A soldering iron turns about a vertical shaft between two hard stops, 171 degrees to either side of the middle. After power-up the drive must find that middle with a single light barrier, and know from the first reading which way to turn. What trips the barrier is wanted. Datum: the shaft's axis, with the iron 90 degrees short of the middle, counting anticlockwise as positive.

- It sits on a pulley with M3 threads at (0, ±15.5); a 10 mm shaft passes through.
- The light beam crosses at (-22, 17), in a fork with a 5 mm gap, the middle of which is 0.6 mm above the pulley's top face.
- The fork's floor is at y = 24.
- It carries no load but its own weight.

One sensor can tell two sides apart if it's dark through one half of the turn and light through the other. That makes the vane a half moon.

One edge meets the beam at mid-range. The other lies 180 degrees away, 9 degrees beyond either stop, so it never reaches the beam and the reading is never in doubt.

The beam is 27.8 mm from the axis. The half moon has a 29 mm radius and covers it by 1.2 mm; the rest of the disc has a 20 mm radius and stays well inside. Two screw holes and a 12 mm hole for the shaft complete it.

It's laser cut from 1.21 mm steel, which leaves 1.9 mm to each side of the fork's gap, and zinc plated. At the beam the rim ends 5 mm short of the fork's floor.

The part in FreeCAD (millimetres):

```python
"""Home vane. A half moon: one edge is home, in the middle of the range, and the other lies 9 degrees beyond both stops."""

import math
import FreeCAD as App
import Part
from FreeCAD import Vector

SIDES = (-1, 1)
CLEAR = {3: 3.4, 4: 4.5, 5: 5.5, 6: 6.6}
COVER_T = 1.21
COVER_TOP = 27
LEG_TOP = 37
BEAM_FRONT = 314
X_SEAT = BEAM_FRONT + COVER_TOP
HEAD_Y = 262
BACK_T = 8
BACK_REAR = X_SEAT - LEG_TOP - HEAD_Y
BACK_Y = BACK_REAR - BACK_T
VANE_SCREW_R = 15.5
R_SENSOR_X = -22
SENSOR_BEAM = 17
VANE_R = 29
R_MIDDLE = 90


def discs(points, d):
    return [Part.makeCylinder(d / 2, COVER_T, Vector(x, y, 0)) for x, y in points]


edge = math.degrees(math.atan2(BACK_Y - SENSOR_BEAM, R_SENSOR_X)) - R_MIDDLE
vane = Part.makeCylinder(VANE_R, COVER_T, Vector(0, 0, 0), Vector(0, 0, 1), 180)
vane.rotate(Vector(0, 0, 0), Vector(0, 0, 1), edge - 180)
vane = vane.fuse(Part.makeCylinder(20, COVER_T)).removeSplitter()
vane = vane.cut(discs([(0, 0)], 12) + discs([(0, s * VANE_SCREW_R) for s in SIDES], CLEAR[3]))

result = vane
Part.show(result)
```
